A spraying drone's satellite antenna must stand above its canopy, and this post carries it; 500 are needed a year. Below, it stands on a flat plastic crown 1.8 mm thick with an 8.4 mm hole, backed by a 1.9 mm metal disc; above, it carries a 3 mm ground plane with an 8.4 mm hole and then the antenna, 63 mm tall, whose foot has an M8 thread 9 mm deep. The ground plane should be 20 to 25 mm above the crown, the antenna's 2 mm coaxial lead with its small plug (under 4 mm) has to reach the inside of the canopy out of the weather, and a hand or branch may push the antenna's top sideways with 50 N.

Everything here but two spanner flats is round and on one axis, so the post is turned from 6061 bar, milled at the flats and anodised against spray.

It is 22 mm high and 12 mm thick, with an M8 stud at each end. The lower stud is 14 mm long: it passes 1.8 mm of canopy and 1.9 mm of backing and leaves 10 mm for a lock nut. The upper one is 10 mm, so that 7 mm enters the antenna's 9 mm thread without touching its bottom.

The foot widens to 22 mm. A 50 N push 88 mm up makes 4.4 N·m, and the foot tips over its rim, 11 mm from the axis, so the lower stud is pulled with 400 N, about 20 MPa. The upper stud bears more: the push is 66 mm above the post's top and makes 3.3 N·m there, and the ground plane tips over a rim only 6 mm from the axis, which pulls with 550 N, about 27 MPa. Both are far below the yield of 6061-T6, about 275 MPa.

A 4 mm bore right through takes the lead with its plug on, so no cable shows outside.

A post that is round all over can't be held with a spanner, and it would turn along with the lock nut, which drags on the thread all the way. So the 12 mm shank has two milled flats, 10 mm across and 8 mm high, from 8 to 16 mm above the crown; they leave 3 mm of wall beside the bore.

CAD program (build123d, mm):

```python
"""Mast post."""

from build123d import *

MAST_H = 22
MAST_D = 12
MAST_FOOT = 22
MAST_STUD = 8
MAST_BORE = 4
MAST_FLATS = 10  # across the flats; a spanner holds the post there against the lock nut
MAST_FLATS_FROM = 8
MAST_FLATS_H = 8


def figure(corners, plane=Plane.XY, radius=0):
    """A polygon on a plane; radius rounds its corners, one number for all or one for each."""
    radii = radius if isinstance(radius, list) else [radius] * len(corners)
    with BuildSketch() as sketch:
        Polygon(*corners, align=None)
        for corner, r in zip(corners, radii):
            if r:
                fillet(sketch.vertices().sort_by_distance((*corner, 0))[0], r)
    face = sketch.face()
    return plane * (face if face.normal_at().Z > 0 else -face)


def lathe(points):
    """Half a section about z, from (radius, z) corners."""
    return figure(points, Plane.XZ)


MAST_STUDS = (14, 10)  # lengths below the foot and above the post

r, stud, (below, above) = MAST_D / 2, MAST_STUD / 2, MAST_STUDS
with BuildPart() as post:
    revolve(lathe([(MAST_BORE / 2, -below), (stud - 0.8, -below), (stud, 0.8 - below), (stud, 0), (MAST_FOOT / 2, 0), (MAST_FOOT / 2, 1.5), (r, 4), (r, MAST_H), (stud, MAST_H),
                   (stud, MAST_H + above - 0.8), (stud - 0.8, MAST_H + above), (MAST_BORE / 2, MAST_H + above)]))
    with Locations(*[(side * (MAST_FLATS + MAST_D) / 2, 0, MAST_FLATS_FROM) for side in (-1, 1)]):
        Box(MAST_D, MAST_D, MAST_FLATS_H, align=(Align.CENTER, Align.CENTER, Align.MIN), mode=Mode.SUBTRACT)

result = post.part
```
